At the outer end of a stabilizer leg, a levelling foot with an M20 stem, 255 mm high over all, must be held upright, 30 mm beyond the end of the leg's 50 mm wide, 80 mm high box tube. The foot pushes up with 5.0 kN, may be kicked sideways with 500 N at the floor, 157 to 197 mm below the tube's underside, and its stem is also steadied by a collar with a 25 mm spigot, 16 mm long, pressed in from above. The folded leg lies along the platform's edge, so nothing may stand out beyond the tube's sides, and a neighbouring leg leaves 48 mm beyond the stem's axis. Indoor use; 400 a year.

I use a solid piece with the tube's own section, 50 × 80 mm, so that the weld runs all round and the sides stay flush. It is sawn 60 mm long from S235 flat bar, which puts the stem in its middle and ends 18 mm short of the room's limit.

Only the lower half is threaded. That is about 38 mm of M20, nearly two diameters, for the 5.0 kN. The upper half is bored to 25 mm: the stem passes freely, and the mouth of the same bore is the collar's seat. Thread and collar then hold the stem at two heights against a kick, but only for the first 34 mm of the foot's 40 mm drop. With the floor 197 mm down, the stem ends 58 mm above the block's underside, 6 mm short of the collar's spigot, and the thread alone takes the kick. The foot must therefore be ordered 30 mm longer, 285 mm high; at full drop its stem then still stands 8 mm above the block, right through the spigot.

The bore ends in the drill's 118° point, which runs out into the thread. Bore and thread are finished after welding, so that heat cannot pull them out of line.

CAD program (CadQuery, mm):

```python
"""Leg block."""

from math import radians, tan
import cadquery as cq

LEG_TUBE = (50, 80, 4)
LEG_BLOCK = 60
FOOT_SEAT = 25
DRILL_POINT = 118

# the drill's point leads into the thread
point = FOOT_SEAT / 2 / tan(radians(DRILL_POINT / 2))
seat = (
    cq.Workplane("XZ", origin=(LEG_BLOCK / 2, 0, 0))
    .polyline([(0, -point), (FOOT_SEAT / 2, 0), (FOOT_SEAT / 2, LEG_TUBE[1] / 2), (0, LEG_TUBE[1] / 2)])
    .close()
    .revolve(360, (0, 0), (0, 1))
)

result = (
    cq.Workplane("XY")
    .box(LEG_BLOCK, *LEG_TUBE[:2], centered=(False, True, True))
    .faces(">Z")
    .workplane(centerOption="CenterOfMass")
    .hole(20)
    .cut(seat)
)
```
